This lid closes a flat water tank and hangs it under a floor robot's tail. Datum: the robot's centre on the floor, y forward, bearings from y.

- Tray below: rim 1.6 wide with a small ridge, top z 9.4, outline radius 140, cut off at y −63 with 5 mm corners. Its front wall is a 30° ramp, whose inside has come back to y −66.3 at z 8.2. The joint must be watertight.
- Chassis underside: z 11, flat. Slots 10.6 wide at radius 144 (open from 141.65 to 144.75), bearings ±131° and 180°, each with a ledge on its outer side, top z 22. Holes 5.4 across at (±64, −98), free to z 15.
- Filler at (100, −84): a 10 mm rubber plug whose tongue, 7 wide and 0.6 thick, runs forward past the edge.
- Vent at (−100, −84): an 8 mm stick-on membrane, 0.3 thick.

The wet cloth drags with up to 5 N. The owner clicks the tank on and pulls it off by its tail, without tools, after most runs. 50,000 a year.

ABS, like the usual tray material, can be welded by ultrasound: the tray's ridge melts into the lid. A low ring under the 1.6 mm plate drops inside the tray's wall with 0.15 mm play and centres it for the weld.

Three hooks, moulded on, pass through the slots and catch 0.8 mm over the ledges. Each bends 11.8 mm above its root, where it is 1.6 mm thick, so the strain is 1.5 × 1.6 × 0.8 / 11.8² = 1.4%, which needs a life test for daily use. The catch slopes by 50°, so a firm pull lets go.

The hooks shouldn't take all of the cloth's drag, so two 5 mm pegs with tapered tips enter the chassis holes with 0.2 mm play. With the hooks' stems only 0.1 mm from the outer edges of their slots, the pegs would come too late: when the robot drives forward, the tail hook would meet that edge first and take the whole 5 N. So the stems, the slopes of the barbs and the plate's edge below them stand 0.2 mm further inward. The tail hook then has 0.26 mm before its barb meets the ledge, whose drafted face lies 0.08 mm further out at its top, and the pegs touch first. The barbs' tips still reach as far out, which at 50° puts them 0.17 mm higher. Their slopes clear the ledges by 0.2 mm, so the tank hangs that much lower when the robot is lifted; on the floor the cloth presses it up.

The top lies against the chassis, so everything on it is sunk: 0.6 mm for the plug's tongue, 0.5 mm for the membrane. A groove leads from the membrane to the front edge, or the chassis would seal the vent.

The model, in CadQuery:

```python
"""Tank lid."""

import math
import cadquery as cq

SIDES = (-1, 1)  # left, right
SHUT_OFF = 3  # where the halves of a mould slide onto each other
DEEP_DRAFT = 0.6  # ribs, towers and bores
FLOOR_Z, FLOOR_T = 11, 3
FLOOR_TOP = FLOOR_Z + FLOOR_T
LOW_BOSS_Z = 22
TANK_R = 140
TANK_Y = -63
TANK_WALL = 1.6
TANK_PEG = (64, -98)
TANK_PEG_D = 5
HOOK_R, HOOK_ANGLES, HOOK_W, HOOK_T, HOOK_BARB, HOOK_RELEASE = 144, (-131, 131, 180), 10, 1.5, 0.8, 50
HOOK_INSET = 0.2  # the hooks' stems stand so far inward, so that the pegs take the cloth's drag first
TANK_FILL, TANK_FILL_D, TANK_VENT, MEMBRANE_D = (100, -84), 10, (-100, -84), 8
TONGUE_T = 0.6


def slope(angle):
    return math.tan(math.radians(angle))


HOOK_CATCH_Z = LOW_BOSS_Z + 0.05


def turned(*section):
    """Revolves a section of (radius, z) corners about an upright axis."""
    return cq.Workplane("XZ").polyline(section).close().revolve(360, (0, 0, 0), (0, 1, 0))


def snap_hook(corners, half):
    """From its side view, which begins at its root, 2 half wide there. Its flanks lean, since the mould's halves shut on each other in line with them."""
    foot, top = corners[0][1], max(z for _, z in corners)
    narrow = half - (top - foot) * slope(SHUT_OFF)
    flanks = (
        cq.Workplane("XZ")
        .polyline([(-half, foot), (half, foot), (narrow, top), (-narrow, top)])
        .close()
        .extrude(2 * half, both=True)
    )
    return cq.Workplane("YZ").polyline(corners).close().extrude(half, both=True).intersect(flanks)


def tank_plate(z0, z1, grow=0, ahead=0):
    """The tank's outline, from z0 to z1."""
    r, front = TANK_R + grow, TANK_Y + grow + ahead
    x = math.sqrt(r**2 - front**2)
    return (
        cq.Workplane("XY", origin=(0, 0, z0))
        .moveTo(-x, front)
        .threePointArc((0, -r), (x, front))
        .close()
        .extrude(z1 - z0)
        .edges("|Z")
        .fillet(max(5 + grow, 1.5))
    )


def tank_hook_view():
    """Root, neck and tip of a hook's barb, whose ramp lets go when the tank's tail is pulled down; then its lead-in and its back."""
    face, under, neck, top = HOOK_T / 2 - HOOK_INSET, FLOOR_Z - TANK_WALL, HOOK_CATCH_Z - 0.07, HOOK_CATCH_Z + 3.4
    back, barb = face - HOOK_T, HOOK_BARB + HOOK_INSET
    tip = neck + barb / slope(HOOK_RELEASE)
    return [(face - 0.15, under), (face, neck), (face + barb, tip), (face + barb - 0.01, tip + 0.5), (face - 0.25, top), (back - 0.08, top), (back - 0.25, under)]


under = FLOOR_Z - TANK_WALL
lid = tank_plate(under, FLOOR_Z)

# hooks, each on a pad that reaches past the plate's edge
pad = (
    cq.Workplane("XY")
    .box(HOOK_W + 4, 8 + HOOK_T / 2 - HOOK_INSET - 0.15, TANK_WALL, centered=(True, False, False))
    .translate((0, -8, under))
)
hook = pad.union(snap_hook(tank_hook_view(), HOOK_W / 2)).translate((0, HOOK_R, 0))
for angle in HOOK_ANGLES:
    lid = lid.union(hook.rotate((0, 0, 0), (0, 0, 1), -angle))

# rim that reaches into the tank
rim = tank_plate(under, under - 1.2, -TANK_WALL - 0.15, -1.8).cut(
    tank_plate(under, under - 1.2, -TANK_WALL - 1.3, -1.8)
)
lid = lid.union(rim)

# hollow pegs
peg_r, bore_r = TANK_PEG_D / 2, (TANK_PEG_D - 2.8) / 2
peg = turned(
    (0, FLOOR_Z),
    (peg_r, FLOOR_Z),
    (peg_r, FLOOR_TOP - 1),
    (peg_r - 2 * slope(25), FLOOR_TOP + 1),
    (0, FLOOR_TOP + 1),
)
bore = turned(
    (0, under),
    (bore_r + (FLOOR_TOP - 1 - under) * slope(DEEP_DRAFT), under),
    (bore_r, FLOOR_TOP - 1),
    (0, FLOOR_TOP - 1),
)
for s in SIDES:
    place = (s * TANK_PEG[0], TANK_PEG[1], 0)
    lid = lid.union(peg.translate(place)).cut(bore.translate(place))

# collar round the filling hole
lid = lid.union(
    cq.Workplane("XY", origin=(*TANK_FILL, under)).circle(TANK_FILL_D / 2 + 2).extrude(-1.2)
)

top = cq.Workplane("XY", origin=(0, 0, FLOOR_Z))

# vent, with a seat for its membrane and a groove to the front edge
lid = (
    lid.copyWorkplane(top)
    .pushPoints([TANK_VENT])
    .circle(MEMBRANE_D / 2 + 0.5)
    .cutBlind(-0.5)
    .copyWorkplane(top)
    .pushPoints([(TANK_VENT[0], (TANK_VENT[1] + TANK_Y) / 2)])
    .rect(3, TANK_Y - TANK_VENT[1])
    .cutBlind(-0.5)
    .copyWorkplane(top)
    .pushPoints([TANK_VENT])
    .hole(2)
)

# filling hole, with a groove for the plug's tongue, which reaches the front edge
lid = (
    lid.copyWorkplane(top)
    .pushPoints([TANK_FILL])
    .cskHole(TANK_FILL_D, TANK_FILL_D + 2 * 0.8, 90)
    .copyWorkplane(top)
    .pushPoints([(TANK_FILL[0], (TANK_FILL[1] + TANK_Y) / 2)])
    .rect(2 * (3.5 + 0.3), TANK_Y - TANK_FILL[1])
    .cutBlind(-TONGUE_T)
)

result = lid
```
